A robot finger is closed by a rod that a turning steel screw drives out. Design the rod; 800 a year.

Measure along the screw from the drive's tail pin. The screw is No. 6-32 (3.505 mm, pitch 0.794), threaded from 17.5 to 36 mm. A fixed bush ends at 15.7 mm, and the rod must never touch it. The rod slides in a 6 mm bore that ends at 40 mm. It turns the finger through a 2.47 mm pin between cheeks 8.2 mm apart; the pin moves from 49.3 to 63.2 mm, and 0.3 mm further back at the stop.

With the finger closed, a fixed boss of 2.3 mm radius lies 5.1 mm short of the pin and 1.9 mm to the palm side of the rod's axis. A sensor's wiper, 2.4 mm long, reaches to 2.6 mm from the axis on one side, the left as seen from the palm with the fingertip up, at 22.8 mm with the finger straight. Peak push is 293 N. Grease is allowed.

Rod and nut are one piece of phosphor bronze, which runs well on the steel screw and saves a joint. The body is turned to finish at 5.96 mm for the 6 mm guide, and tapped 21 mm deep.

The eye sits 32.5 mm from the rod's open end. On the retracted stop this leaves 0.76 mm to the bush, and with the finger closed 5.3 mm of thread, about six turns, still engages.

The eye is 8 mm wide and fills the space between the cheeks, so the rod cannot wander sideways on its pin. Below it the neck is milled to bow round the fixed boss, with a hollow of 2.55 mm radius. About 19 mm² remains there, 2 mm off the axis; at 293 N, push and bending together give about 90 MPa.

A notch 2.42 mm long and 0.4 mm deep carries the wiper with almost no play. Nickel plating finishes the outside, and the body's 5.96 mm and the notch's 2.42 mm are the sizes over it. The thread and the eye's bore are plugged for the bath, so that bare bronze runs on the steel.

The model, in OpenSCAD:

```openscad
// Finger rod.

$fn = 96;
eps = 0.01;

RUN = 0.03;  // the reamed eye is this much over the pin's nominal size, and the pin as much under it
LEAD_IN = 0.3;
PIN_D = 2.5;  // nominal size of the pin in the eye
FORK_W = 8;
SCREW_D = 3.505;
NUT_CORE_D = 2.7;
ROD_D = 6;
ROD_PLAY = 0.04;
ROD_BODY_L = 24;
ROD_BORE_L = 22.5;
ROD_THREAD_L = 21;
ROD_EYE_R = 2.2;
FINGER_ROD_L = 32.5;
ROD_HEAD_D = 8.4;
ROD_HEAD_Z = 26;
ROD_BOW = 3.6;
WIPER_Z = 6;
WIPER_L = 2.4;
WIPER_PLAY = 0.02;
WIPER_FLAT = 2.6;

function polar(radius, angle) = radius * [cos(angle), sin(angle)];

function heading(v) = atan2(v.y, v.x);

// Direction of the tangent from one wheel to the next.
function tangent_way(a, b) =
    let (span = [b.x - a.x, b.y - a.y])
    heading(span) - asin((b[2] - a[2]) / norm(span));

// Points round one wheel, between the tangents that arrive and leave.
function wheel_arc(wheel, way_in, way_out) =
    let (
        r = wheel[2],
        turn = ((way_out - way_in) % 360 + 360) % 360,
        sweep = r < 0 ? turn - 360 : turn,
        steps = ceil(abs(sweep) * $fn / 360)
    )
    r == 0
        ? [[wheel.x, wheel.y]]
        : [for (i = [0:steps]) [wheel.x, wheel.y] + polar(r, way_in - 90 + sweep * i / steps)];

// Tangents and arcs anticlockwise round circles [u, v, radius]; a negative radius is a hollow.
module belt(wheels) {
    n = len(wheels);
    ways = [for (i = [0:n - 1]) tangent_way(wheels[i], wheels[(i + 1) % n])];
    polygon([
        for (i = [0:n - 1])
            each wheel_arc(wheels[i], ways[(i + n - 1) % n], ways[i])
    ]);
}

// Extrudes a sketch drawn in y, z.
module across(width) {
    rotate([90, 0, 90])
        linear_extrude(width, center = true)
            children();
}

// A bore up from the open end, with a drill's point if wanted.
module bore(d, depth, point = false) {
    rotate_extrude()
        polygon(concat(
            [[0, -eps], [d / 2, -eps], [d / 2, depth]],
            [[0, depth + (point ? 0.3 * d : 0)]]
        ));
}

module cross_hole(y, z, d) {
    translate([0, y, z])
        rotate([0, 90, 0])
            cylinder(d = d, h = 40, center = true);
}

// A rod's thread, and the notch that carries the sensor's wiper.
module nut_and_notch() {
    length = WIPER_L + WIPER_PLAY;
    bore(NUT_CORE_D, ROD_BORE_L, point = true);
    bore(SCREW_D, ROD_THREAD_L);
    translate([-ROD_D, -ROD_D, WIPER_Z - length / 2])
        cube([ROD_D - WIPER_FLAT, 2 * ROD_D, length]);
}

// Origin on the axis at the rod's open end, z toward the eye, y away from the palm.
// The eye fills the space between the cheeks, and the neck bows round the fixed boss.
module finger_rod() {
    r = (ROD_D - ROD_PLAY) / 2;
    head_r = ROD_HEAD_D / 2;
    eye = FINGER_ROD_L;

    difference() {
        intersection() {
            rotate_extrude()
                polygon([
                    [0, 0],
                    [r - LEAD_IN, 0],
                    [r, LEAD_IN],
                    [r, ROD_BODY_L],
                    [head_r, ROD_HEAD_Z],
                    [head_r, eye + 3],
                    [0, eye + 3]
                ]);
            across(FORK_W)
                belt([
                    [ROD_BOW, -1, 0],
                    [ROD_BOW - 5, eye - 4, 5],
                    [0, eye, ROD_EYE_R],
                    [-1.7, eye - 5.3, -2.55],
                    [-ROD_BOW, eye - 11.6, 0],
                    [-ROD_BOW, -1, 0]
                ]);
        }
        cross_hole(0, eye, PIN_D + RUN);
        nut_and_notch();
    }
}

finger_rod();
```
